Design the core of a robot's wheel hub, which joins the wheel to a gear motor's 20 mm shaft. Distances are from the wheel's middle plane, outward positive. The shaft ends at 18 and has a round-ended 6 mm key from -13 to 15, standing 2.5 mm proud. A 29 mm spacer ring bears on the hub at -16. From outside an M6 screw with a 10 mm head presses on a washer of 25.5 mm diameter and 6.35 mm thickness; washers and head together stand 14.2 mm high. A 6.35 mm steel disc with a 34.6 mm bore is to be welded on, its outer face at -3.04. The rim, with a 39.8 mm bore, lies from there to 3.04. Peak torque is 50 N m, and the tyre brings 925 N upward with 555 N sideways at 167 mm radius. The yearly need is 600, for use in mud.

The hub is round, needs welding and is made in hundreds, so it is turned from S235 bar. Torque puts 50 / 0.010 = 5 kN on the key, or 91 MPa over its 22 mm of straight flank, which this steel bears.

A 34 mm seat takes the disc, and a 39 mm collar stops it at -3.04 and then centres the rim, with a 2 mm chamfer to lead it on. Over the keyway 4.2 mm of wall remains under the disc, and 2.2 mm in the 30 mm nose. The bore is reamed and broached after welding, because the heat would distort it.

The washer's seat is at 19, 1 mm beyond the shaft's end, so the screw clamps the hub and not the shaft. Around it the nose runs on to 34, with a 26.5 mm bore, and shields the screw's head, which ends at about 33.

CAD program (OpenSCAD, mm):

```openscad
// Hub sleeve. Keyed to the shaft; its collar locates the flange and pilots the rim.

$fn = 96;

RIM_T = 3.04;
HUB_D = 30;
HUB_NOSE = 34;
HUB_SEAT_D = 34;
HUB_INNER_END = -16;
PILOT_D = 39;
PILOT_END = 7;
PILOT_CHAMFER = 2;
NOSE_BORE = 26.5;
NOSE_FLOOR = 19;
SHAFT_D = 20;
KEY_W = 6;
KEYWAY_TOP = SHAFT_D / 2 + 2.8;  // DIN 6885
LEAD_IN = 0.5;
eps = 0.01;

r = HUB_D / 2;
seat = HUB_SEAT_D / 2;
bore = SHAFT_D / 2;
c = LEAD_IN;

// (radius, z) points, revolved about z
module half_section() {
    polygon([
        [bore + c, HUB_INNER_END],
        [seat - c, HUB_INNER_END],
        [seat, HUB_INNER_END + c],
        [seat, -RIM_T],
        [PILOT_D / 2, -RIM_T],
        [PILOT_D / 2, PILOT_END - PILOT_CHAMFER],
        [PILOT_D / 2 - PILOT_CHAMFER, PILOT_END],
        [r, PILOT_END],
        [r, HUB_NOSE - c],
        [r - c, HUB_NOSE],
        [NOSE_BORE / 2 + c, HUB_NOSE],
        [NOSE_BORE / 2, HUB_NOSE - c],
        [NOSE_BORE / 2, NOSE_FLOOR],
        [bore, NOSE_FLOOR],
        [bore, HUB_INNER_END + c]
    ]);
}

module keyway() {
    translate([0, -KEY_W / 2, HUB_INNER_END - eps])
        cube([KEYWAY_TOP, KEY_W, HUB_NOSE - HUB_INNER_END + 2 * eps]);
}

difference() {
    rotate_extrude() half_section();
    keyway();
}
```
